Chips and emulsion fall on a milling fixture's base plate. Eight cylinder screws sit there in open recesses, and this part keeps swarf out of them. Positions are from the plate's centre.

- Recesses: 11 mm across, at X ±18.6 and ±52.6, Y ±17.
- Two 14 mm bars slide up and down at (±35.6, 0).
- Round each bar a 14 x 20 x 3 mm wiper, held in its own gland, stands on this part.
- M4 threads in the base at (±35.6, ±18) serve gland and cover together; the screws leave 5 mm for both, and the gland takes 3.
- A 6 mm pin rises at (0, 14).
- Nest feet begin at X ±61.3. Above them the nests reach in over this part to X ±46, 9 mm above the base.
- Leg screws need access beyond Y ±27.
- It must lift off for cylinder service. 60 a year.

The recesses reach X ±58.1 and Y ±22.5. A flat sheet of 122 x 48 mm covers them all, leaves 0.3 mm to each nest foot and keeps the leg screws free. The nests overhang its ends and the outer recesses, so for cylinder service they come off before it.

Two millimetres is what the screws leave beside the gland, and it is enough for a part that carries only chips and two light glands. 5052-H32 is laser-cut and anodised against the emulsion. There are no bends, so it lies flat under the wipers.

The bar holes are 16 mm. They clear the bars by 1 mm and still support the 20 mm wipers round their outer 2 mm, so the wiper does the sealing. The screw holes are 4.5 mm and the pin's hole is 8 mm. The corners are rounded R2.

The part in FreeCAD (millimetres):

```python
"""Chip cover. Keeps swarf off the cylinder screws and, with its two wipers, off the rods."""

import FreeCAD as App
import Part
from FreeCAD import Vector

CLEARANCE = {4: 4.5, 5: 5.5, 6: 6.6}
CYLINDER_X = 35.6
FOUL_Y = 14
FOUL_HOLE = 8
COVER_L = 122
COVER_W, COVER_T, COVER_R = 48, 2, 2
COVER_M = 4
COVER_SCREW_Y = 18
BAR_D = 14
BAR_OPENING = BAR_D + 2


def four(x, y):
    """The corners of a centred rectangle."""
    return [(sx * x, sy * y) for sx in (1, -1) for sy in (1, -1)]


def holes(points, diameter):
    """Cylinders through the cover at the given points."""
    return [Part.makeCylinder(diameter / 2, COVER_T + 2, Vector(x, y, -1)) for x, y in points]


SIDES = (1, -1)
CYLINDERS = [(side * CYLINDER_X, 0) for side in SIDES]
COVER_SCREWS = four(CYLINDER_X, COVER_SCREW_Y)
FOULING_PIN = (0, FOUL_Y)

cover = Part.makeBox(COVER_L, COVER_W, COVER_T, Vector(-COVER_L / 2, -COVER_W / 2, 0))
corners = [
    e for e in cover.Edges
    if e.BoundBox.ZLength > COVER_T / 2
]
cover = cover.makeFillet(COVER_R, corners)
cover = cover.cut(
    holes(CYLINDERS, BAR_OPENING)
    + holes([FOULING_PIN], FOUL_HOLE)
    + holes(COVER_SCREWS, CLEARANCE[COVER_M])
)

result = cover
Part.show(result)
```
